A painting robot's hollow base is kept under slight air pressure. This plate closes the window on one side and carries the services that enter there. 400 a year.

Positions are from the window's centre, seen from outside, in mm.

- Seat: a flat pad 304 × 186 with 26 corners, round a window of 236 × 118. M6 threads at (±130, ±67), (0, ±76) and (±139, 0). The gasket is 1.5 thick.
- Cable connector at (-88, 25): its body is 39.4 across, with two M5 screws from outside on a 54 circle, at 135° and 315°.
- Air inlet outside and valve inside, both at (74, 27): a 6 air passage, and two M5 screws that pass from valve to inlet, 20 above and below it.
- An M4 earth screw from inside at (-66, -46).
- Inner pressure up to 3 kPa; solvent mist outside.

The air pushes with only 3 kPa × 0.236 × 0.118 m² = 84 N, so strength does not set the thickness. The threads do: the connector's M5 screws need about one diameter of metal, which gives 5 mm. That also saves loose nuts inside a closed base.

Aluminium sheet suits the mist once it is painted. The three threads are masked, and so is a 12 mm circle round the M4 thread on the inner face: the earth terminal must lie on bare metal, as paint under it would insulate the plate. The outline and every plain hole are laser-cut in one go, and the three threads are drilled and tapped afterwards.

The plate is 296 × 176 mm with 22 mm corners, so 4 to 5 mm of the pad shows all round and a small misplacement never overhangs. The connector's hole is 40 mm, 0.6 mm over its body. The air passes through a 9 mm hole, wider than the 6 mm passage, so the plate never throttles it. The M6 holes are 6.6 mm and the valve's screw holes 5.5 mm.

The model, in OpenSCAD:

```openscad
// Entry plate.

$fn = 96;

PLATE_SIZE = [296, 176, 22];  // width, height, corner
PLATE_THICKNESS = 5;
PLATE_SCREWS = [[130, 67], [0, 76], [-130, 67], [-139, 0], [-130, -67], [0, -76], [130, -67], [139, 0]];
PLATE_SCREW_CLEARANCE = 6.6;  // M6
CONNECTOR_AT = [-88, 25];
CONNECTOR_HOLE = 40;
CONNECTOR_CIRCLE = 54;
CONNECTOR_THREAD = 5;
INLET_AT = [74, 27];
INLET_HOLE = 9;
INLET_CIRCLE = 40;
INLET_SCREW_CLEARANCE = 5.5;  // M5
PLATE_EARTH = [-66, -46];  // an earth screw from behind the entry plate
EARTH_THREAD = 4;

function polar(radius, angle) = radius * [cos(angle), sin(angle)];

module rounded_rectangle(size) {
    offset(r = size[2])
        square([size[0] - 2 * size[2], size[1] - 2 * size[2]], center = true);
}

module holes(points, d) {
    for (p = points)
        translate(p) circle(d = d);
}

linear_extrude(height = PLATE_THICKNESS)
    difference() {
        rounded_rectangle(PLATE_SIZE);

        holes(PLATE_SCREWS, PLATE_SCREW_CLEARANCE);
        holes([CONNECTOR_AT], CONNECTOR_HOLE);
        holes([INLET_AT], INLET_HOLE);
        holes([for (angle = [90, 270]) INLET_AT + polar(INLET_CIRCLE / 2, angle)], INLET_SCREW_CLEARANCE);

        // connector screws
        holes([for (angle = [135, 315]) CONNECTOR_AT + polar(CONNECTOR_CIRCLE / 2, angle)], CONNECTOR_THREAD);
        // earth screw
        holes([PLATE_EARTH], EARTH_THREAD);
    }
```
